Three position switches ride under the deck of a robot carriage and read steel cams on the floor.

- Switches: M12 x 1, 50 long, upright, side by side 30 apart across the track. Each is held by two nuts, 18 across flats and 6 high.
- Cam tops lie 92 below the deck's underside. The switch faces must stand 3 above them, and the nuts set that gap.
- The leads leave at the top.
- The switches' line is 17 inside the deck's front edge. Nuts must be reached from that edge. Nothing may stick out past it.
- To the sides, measured from the middle switch, there is 57 free toward a rack and 50 toward a guide strip. The deck is lowered with the switches on it, 8 nearer the guide strip, and then pushed across. That leaves 42 on that side.
- The deck's underside can be tapped.

Load: three switches of 25 g, braked at 2.7 m/s². Grease and fine dust. Sixty a year.

The switches must hang well below the deck and stay open to the front. I fold 3 mm sheet to a Z: a top flange under the deck, a web 68 high, and a shelf for the switches. The shelf points to the front edge and the flange to the back, so a spanner meets nothing before the nuts. The shelf ends 1 short of the deck's edge.

A switch's face is 89 below the deck and the shelf's underside 68, so it sticks out 21 below. That leaves room for the lower nut and some thread to set the gap. Above the switch 39 remain for the lead to bend.

Three 12.5 holes stand 30 apart, which leaves 9 between the nuts' corners. The width of 82 stays inside the room on both sides: it reaches 41 from the middle switch, which passes the guide strip by 1 while the deck comes down. It must not grow on that side. Two 5.5 holes in the flange take M5 screws from below. The load is next to nothing, so S235 sheet, laser-cut, folded and zinc-plated, is enough.

The part in CadQuery (millimetres):

```python
"""Switch holder.

z = 0 is the shelf's underside, 68 below the deck's underside. x = 0 is the switches' line; the deck's front edge lies at x = -17.
"""

import cadquery as cq

CLEAR = {3: 3.4, 4: 4.5, 5: 5.5, 6: 6.6, 8: 9.0, 10: 11.0, 16: 17.5, 20: 22.0}  # ISO 273, medium
SWITCH_PITCH = 30
SWITCH_HOLE = 12.5
LANES = (-SWITCH_PITCH, 0, SWITCH_PITCH)  # the three switches, across the track
HOLDER_W, HOLDER_T, HOLDER_R, HOLDER_H, HOLDER_WEB, HOLDER_FOOT, HOLDER_TOP = 82, 3, 3, 68, 22, 38, 30
HOLDER_BACK, HOLDER_FRONT = HOLDER_WEB - HOLDER_T / 2, HOLDER_WEB + HOLDER_T / 2  # the web's two faces
HOLDER_FORM = [
    (HOLDER_WEB - HOLDER_FOOT, 0),
    (HOLDER_FRONT, 0),
    (HOLDER_FRONT, HOLDER_H - HOLDER_T),
    (HOLDER_WEB + HOLDER_TOP, HOLDER_H - HOLDER_T),
    (HOLDER_WEB + HOLDER_TOP, HOLDER_H),
    (HOLDER_BACK, HOLDER_H),
    (HOLDER_BACK, HOLDER_T),
    (HOLDER_WEB - HOLDER_FOOT, HOLDER_T),
]
HOLDER_HOLES = [(-30, 42), (30, 42)]  # M5


def corner(x, z):
    """The edge across the sheet at that corner of the section."""
    return cq.selectors.NearestToPointSelector((x, 0, z))


holder = (
    cq.Workplane("XZ")
    .polyline(HOLDER_FORM)
    .close()
    .extrude(HOLDER_W / 2, both=True)
    # insides of the bends
    .edges(corner(HOLDER_BACK, HOLDER_T) + corner(HOLDER_FRONT, HOLDER_H - HOLDER_T))
    .fillet(HOLDER_R)
    # outsides of the bends
    .edges(corner(HOLDER_FRONT, 0) + corner(HOLDER_BACK, HOLDER_H))
    .fillet(HOLDER_R + HOLDER_T)
)

holder = holder.cut(
    cq.Workplane("XY")
    .pushPoints([(0, y) for y in LANES])
    .circle(SWITCH_HOLE / 2)
    .extrude(HOLDER_T)
)
holder = holder.cut(
    cq.Workplane("XY", origin=(0, 0, HOLDER_H))
    .pushPoints([(y, x) for x, y in HOLDER_HOLES])
    .circle(CLEAR[5] / 2)
    .extrude(-HOLDER_T)
)

result = holder
```
